A wearer steers his exoskeleton by pushing against its harness, and a load cell measures that push. One plate must join shoulder yoke and belt to the cell and touch nothing else. Heights are from the hip axis, widths from the middle. The cell, 80 mm across and 12 thick, is centred at 216 mm and takes four M5 screws on a 30 mm radius, at 45 degrees to the upright. The yoke bolts on with M5 at 85 mm to each side, 530 mm up, and at 55 mm, 430 up. The belt's bracket, 84 mm wide, takes M5 at 34 mm to each side, at 186 and 216 mm. It lies on the plate's front up to 226 mm, and below 170 mm it bends back under the plate. Behind the plate, at the cell's thickness, stands the fixed frame; the wearer's padded back is in front. Allow for 300 N fore and aft at the upper yoke screws. Two plates a year, used indoors.

All its screws lie in one plane, so this is a flat plate: laser cut from 10 mm 7075, then countersunk and tapped on the mill. The edges are broken by hand-safe 0.3 mm cuts before it is anodised, since people grip it.

It is 84 mm wide at the foot for the belt's bracket, narrows to a 50 mm spine, and spreads to 222 mm at the shoulders. The spine is the weak place. At 280 mm up, a push of 300 N at the yoke gives 300 · 0.25 = 75 N m, and over 50 by 10 mm that is 90 MPa, well within 7075. At the cell the moment is 94 N m.

The cell's screws are countersunk, so that the bracket lies flat over the lower two and no head stands out toward the wearer. Yoke and bracket screw into threads in the plate itself, because nuts behind it would sit in the 12 mm gap to the frame, and at the bracket's upper two holes there is no gap: the cell lies right behind them. Screws there must end within the plate's 10 mm, or they press on the cell and lift the plate off it. A slot of 120 by 24 mm lightens the top.

CAD program (OpenSCAD, mm):

```openscad
// Harness plate. Carries yoke and belt bracket, and touches the machine only through the torso cell. Its y is height.

$fn = 96;
eps = 0.5;

CELL_R = 30;
LOW_BAR = [168, 256];
TORSO_CELL_Z = 216;
HARNESS_T = 10;
HARNESS_SPINE = 50;
JOG_W = 84;
JOG_Z = 162;
JOG_SCREWS = [[-34, 186], [34, 186], [-34, 216], [34, 216]];
YOKE_SCREWS = [[-85, 530], [85, 530], [-55, 430], [55, 430]];
SCREW = 5;
CLEAR = 5.5;
SLOT = [120, 24];

half = HARNESS_SPINE / 2;
foot = JOG_Z + 12;

function unit(v) = v / norm(v);
function xy(c) = [c[0], c[1]];

// Points of the arc of radius r that rounds corner b between a and c
function arc(a, b, c, r) =
    let (
        u = unit(a - b),
        v = unit(c - b),
        h = acos(u * v) / 2,
        centre = b + unit(u + v) * r / sin(h),
        start = b + u * r / tan(h) - centre,
        from = atan2(start[1], start[0]),
        sweep = sign(cross(v, u)) * (180 - 2 * h),
        n = ceil(abs(sweep) * $fn / 360)
    )
    [for (i = [0 : n]) centre + r * [cos(from + sweep * i / n), sin(from + sweep * i / n)]];

// A polygon; each corner is rounded to the radius in its third number.
module outline(corners) {
    n = len(corners);
    polygon([
        for (i = [0 : n - 1])
            each arc(xy(corners[(i + n - 1) % n]), xy(corners[i]), xy(corners[(i + 1) % n]), corners[i][2])
    ]);
}

module symmetric(side) {
    outline(concat(side, [
        for (i = [len(side) - 1 : -1 : 0])
            if (side[i][0] != 0) [-side[i][0], side[i][1], side[i][2]]
    ]));
}

module slot(length, width) {
    hull()
        for (x = [-1, 1])
            translate([x * (length - width) / 2, 0])
                circle(d = width);
}

// Holes are cut down from z = 0.
module tapped_through(d, thickness) {
    translate([0, 0, -thickness - eps])
        cylinder(d = d, h = thickness + 2 * eps);
}

module countersunk(d, clear, thickness) {
    sink = 2.24 * d;
    translate([0, 0, -thickness - eps])
        cylinder(d = clear, h = thickness + 2 * eps);
    translate([0, 0, -sink / 2])
        cylinder(r1 = 0, r2 = sink / 2 + 1, h = sink / 2 + 1);
}

difference() {
    linear_extrude(HARNESS_T)
        difference() {
            symmetric([
                [JOG_W / 2, foot, 6],
                [JOG_W / 2, LOW_BAR[1], 12],
                [half, LOW_BAR[1] + 24, 20],
                [half, 390, 20],
                [75, 415, 20],
                [112, 515, 20],
                [104, 548, 12],
                [0, 535, 30]
            ]);
            translate([0, 508])
                slot(SLOT[0], SLOT[1]);
        }

    for (a = [45, 135, 225, 315])
        translate([0, TORSO_CELL_Z, HARNESS_T])
            rotate([0, 0, a])
                translate([CELL_R, 0, 0])
                    countersunk(SCREW, CLEAR, HARNESS_T);

    for (p = concat(YOKE_SCREWS, JOG_SCREWS))
        translate([p[0], p[1], HARNESS_T])
            tapped_through(SCREW, HARNESS_T);
}
```
